- Floor of a 120 kg indoor robot's base; 20 a year.
- Datum (mm): x from centreline, y rearward, drive axles at y 36. Underside 112 above the floor.
- Casters below: M6, (±272±28, −248±28 and 325±28).
- Posts above, M8 from below: (±160, −130/190).
- Through it pass wheels Ø160, x 290–332, axle 80 high, travel ±14; motors Ø86, x 148–250; swing arms, x 250–262, y −70 to 77.
- Pivot blocks below, round (±216.35, −120): M6 (±17, ±12), 6 mm dowels (0, ±12).
- M5 from below: lugs (±244.3/±267.7, −202/−182); risers (±227/±317, 203), (±95/±185, 374); bumper blocks (±216, −247/−211).
- M5 from above: straps (±80, −164/244); charger (±44, 376); covers (±290/±322, −182/−155/−128).
- M4 from above: guards (±292/±324, −65/137); stand (±20, −198/−178); cameras (±78.8, −285.2), (±46.1, −300.4).
- Floor scanner below: sunk M5 (±42, −216/−156); grommet Ø24 (135, −186).
- Key access from below: (±22, −283/−247).
- Bumper rib meets the front edge, y −322.

Everything bolts to one level, so a single flat plate does the job: 6061-T6, 8 mm thick, laser-cut and then drilled in a jig. Eight millimetres gives the casters' M6 threads eight full turns without nuts.

A rear caster carrying a quarter of the weight, 300 N, touches the floor up to 203 mm from the nearest post. That is 61 Nm; over a strip 100 mm wide it makes about 57 MPa, well within this alloy.

The plate is 676 × 707 mm with 85 mm corner radii. On each side one stepped opening lets motor, swing arm and wheel through and runs out at the edge. At the underside the resting wheel has about 13 mm of room fore and aft. The openings' inner corners have 4 mm radii, and 284 mm of plate remains between them.

The casters, and the parts screwed down from above, get threads in the plate; the other parts have their own threads and get clearance holes. The pivot blocks' dowel holes are reamed, because they set the wheels' alignment. Four 12 mm holes let a key reach the front scanner's screws.

CAD program (build123d, mm):

```python
"""Chassis plate. x and y as in the brief; z = 0 on its underside, 112 above the floor."""

import math
from types import SimpleNamespace as Sizes
from build123d import *

PITCH = {2.5: 0.45, 3: 0.5, 4: 0.7, 5: 0.8, 6: 1.0, 8: 1.25}
CLEAR = {2.5: 2.9, 3: 3.4, 4: 4.5, 5: 5.5, 6: 6.6, 8: 9.0}
COUNTERSINK = {3: 6.8, 4: 9.0, 5: 11.3, 6: 13.5, 8: 18.0}
UP = (Align.CENTER, Align.CENTER, Align.MIN)
CHASSIS_THICK = 8
CHASSIS_X = 338
CHASSIS_FRONT = -322
CHASSIS_REAR = 385
CHASSIS_ROUND = 85
WHEEL_Y = 36
SWING_X = 256
SWING_THICK = 12
STRUT_FOOT = (-192, 138)
PIVOT = (-120, 60)
PIVOT_BUSH = (18, 17, 24, 1)
PIVOT_BLOCK = (63, 40, 70)
PIVOT_SEAT, PIVOT_FLOAT = (22, SWING_THICK + 1), 0.3  # the shaft's seat stands proud of the arm, so only machined faces set the end float
LUG_THICK = 10
LUG_SCREWS = 10
FORK_PLAY = 1.4
GUARD_X = (278, 338)
GUARD_HALF = 90
GUARD_FOOT = 18
CASTER_X = 272
CASTER_YS = (-248, 325)
CASTER_BOLTS = 28
RISER_SCREWS = 45
RISERS = [(-272, 203), (272, 203), (-140, 374), (140, 374)]
POST_X = 160
POST_YS = (-130, 190)
BATTERY = (260, 376, 180)
BATTERY_Y = 40
STRAP_X = 80
SCANNER_Y = -275
STAND_Y = -222
FLOOR_SCANNER_Y = -186
CHASSIS_WAY = (135, -186)
DEPTH_CAMERA, DEPTH_CAMERA_AT, DEPTH_CAMERA_TURN, CAMERA_GAP = (90, 25, 25), (84, -339, 181), 25, 3.5
CAMERA_BACK = CAMERA_GAP - 0.5 + DEPTH_CAMERA[1]  # the gap lies between a camera and the bumper
BUMPER_BRACKET_X = 228


def tan(degrees):
    return math.tan(math.radians(degrees))


def grid(xs, ys):
    return [(x, y) for x in xs for y in ys]


def both(value):
    return (-value, value)


def facing(at, way):
    """The place at a point whose z looks the given way."""
    return Plane(origin=at, z_dir=way).location


def rod(d, z0, z1, places=((0, 0),), mode=Mode.ADD):
    with Locations(*[(x, y, min(z0, z1)) for x, y in places]):
        Cylinder(d / 2, abs(z1 - z0), align=UP, mode=mode)


def bore(d, z0, z1, places=((0, 0),)):
    rod(d, z0, z1, places, Mode.SUBTRACT)


def hole(at, along, d, depth, tap=0, sink=0, fine=0):
    """A drilled hole, from a point along a direction; tap: the depth of its thread; sink: its countersink's diameter; fine: its pitch, if that is not coarse."""
    return Sizes(at=Vector(at), along=Vector(along).normalized(), d=d, depth=depth, tap=tap, sink=sink, fine=fine)


def tapped_through(at, along, d, thick):
    return hole(at, along, d, thick, thick)


def sunk(at, along, d, thick):
    """A hole for a countersunk screw whose head ends at the point."""
    return hole(at, along, CLEAR[d], thick, sink=COUNTERSINK[d])


def drill(holes):
    """Cuts the holes; a thread stands at its major diameter, with the core drill's end below it."""
    cutters = []
    for h in holes:
        r = (h.d - PITCH[h.d]) / 2 if h.tap and h.tap < h.depth else h.d / 2
        steps = [(h.d / 2, h.tap), (r, h.tap)] if r < h.d / 2 else []
        mouth = [(0, -1), (h.sink / 2, -1), (h.sink / 2, 0), (h.d / 2, (h.sink - h.d) / 2)] if h.sink else [(0, 0), (h.d / 2, 0)]
        section = [*mouth, *steps, (r, h.depth), (0, h.depth + r * tan(31))]
        cutters.append(facing(h.at, h.along) * Solid.revolve(Face(Wire.make_polygon([(x, 0, z) for x, z in section])), 360, Axis.Z))
    for d in sorted({h.d for h in holes}):
        add([c for c, h in zip(cutters, holes) if h.d == d], mode=Mode.SUBTRACT)


POSTS = grid(both(POST_X), POST_YS)
CASTERS = grid(both(CASTER_X), CASTER_YS)
LUG_XS = [SWING_X + way * (SWING_THICK + LUG_THICK + FORK_PLAY) / 2 for way in both(1)]
LUGS = [(side * x, STRUT_FOOT[0]) for side in both(1) for x in LUG_XS]
PIVOT_JOURNAL = PIVOT_BLOCK[0] + 2 * PIVOT_BUSH[3] + PIVOT_FLOAT
PIVOT_BLOCK_X = SWING_X + SWING_THICK / 2 - PIVOT_SEAT[1] - PIVOT_JOURNAL / 2
PIVOT_SCREWS, PIVOT_DOWELS = grid(both(17), both(12)), grid([0], both(12))  # from the block's middle
GUARD_SCREWS = grid((GUARD_X[0] + 14, GUARD_X[1] - 14), both(GUARD_HALF + GUARD_FOOT - 7))
STRAP_SCREWS = both(BATTERY[1] / 2 + 16)
STAND_SCREWS = grid(both(20), (STAND_Y + 24, STAND_Y + 44))
CHARGER_SCREWS = grid(both(44), [CHASSIS_REAR - 9])
SCANNER_BOLTS = grid(both(22), (-8, 28))
FLOOR_SCANNER_BOLTS = grid(both(42), both(30))
COVER_HOLES = grid((290, 322), (-182, -155, -128))


def depth_camera_place(side):
    """The middle of its face; it looks along -y."""
    x, y, z = DEPTH_CAMERA_AT
    return Pos(side * x, y, z) * Rot(0, 0, side * DEPTH_CAMERA_TURN)


def on_plan(place, points):
    return [tuple((place * Pos(p)).position)[:2] for p in points]


CAMERA_FOOT_SCREWS = grid(both(18), [CAMERA_BACK + 23])
BUMPER_BRACKET_THICK = 12
BUMPER_BLOCK_Y = (-254, -204)
BUMPER_BLOCK_SCREWS = grid([BUMPER_BRACKET_X - BUMPER_BRACKET_THICK], (BUMPER_BLOCK_Y[0] + 7, BUMPER_BLOCK_Y[1] - 7))


def chassis_holes():
    def threads(d, places):
        return [tapped_through((x, y, CHASSIS_THICK), (0, 0, -1), d, CHASSIS_THICK) for x, y in places]

    def each_side(places):
        return [(side * x, y) for side in both(1) for x, y in places]

    return [*threads(6, [(x + u, y + v) for x, y in CASTERS for u, v in grid(both(CASTER_BOLTS), both(CASTER_BOLTS))]),
            *threads(4, each_side([(x, WHEEL_Y + y) for x, y in GUARD_SCREWS]) + STAND_SCREWS + [p for side in both(1) for p in on_plan(depth_camera_place(side), CAMERA_FOOT_SCREWS)]),
            *threads(5, each_side([*grid([STRAP_X], [BATTERY_Y + y for y in STRAP_SCREWS]), *COVER_HOLES]) + CHARGER_SCREWS),
            *(sunk((x, FLOOR_SCANNER_Y + y, CHASSIS_THICK), (0, 0, -1), 5, CHASSIS_THICK + 1) for x, y in FLOOR_SCANNER_BOLTS),
            *(hole((x, y + v, CHASSIS_THICK), (0, 0, -1), CLEAR[5], CHASSIS_THICK + 1) for x, y in LUGS for v in both(LUG_SCREWS)),
            *(hole((x, y, CHASSIS_THICK), (0, 0, -1), CLEAR[5], CHASSIS_THICK + 1) for x, y in each_side(BUMPER_BLOCK_SCREWS)),
            *(hole((x, y, CHASSIS_THICK), (0, 0, -1), d, CHASSIS_THICK + 1) for d, places in ((CLEAR[6], PIVOT_SCREWS), (6, PIVOT_DOWELS)) for x, y in each_side(on_plan(Pos(PIVOT_BLOCK_X, PIVOT[0]), places))),
            *(hole((x + u, y, CHASSIS_THICK), (0, 0, -1), CLEAR[5], CHASSIS_THICK + 1) for x, y in RISERS for u in both(RISER_SCREWS))]


FLOOR_WAY_D = 24

with BuildPart() as chassis:
    with BuildSketch() as plan:
        with Locations((0, (CHASSIS_FRONT + CHASSIS_REAR) / 2)):
            RectangleRounded(2 * CHASSIS_X, CHASSIS_REAR - CHASSIS_FRONT, CHASSIS_ROUND)
        for side in both(1):
            bay = [(142, -50), (244, -50), (244, -114), (268, -114), (268, -50), (284, -50), (284, -86), (350, -86), (350, 86), (284, 86), (284, 56), (142, 56)]
            Polygon(*[(side * x, WHEEL_Y + y) for x, y in bay[::side]], align=None, mode=Mode.SUBTRACT)
        fillet(plan.vertices().filter_by(lambda v: abs(v.Y - WHEEL_Y) < 120), 4)
    extrude(amount=CHASSIS_THICK)
    bore(CLEAR[8], 0, CHASSIS_THICK, POSTS)
    bore(FLOOR_WAY_D, 0, CHASSIS_THICK, [CHASSIS_WAY])
    bore(12, 0, CHASSIS_THICK, [(x, SCANNER_Y + y) for x, y in SCANNER_BOLTS])
    drill(chassis_holes())

result = chassis.part
```
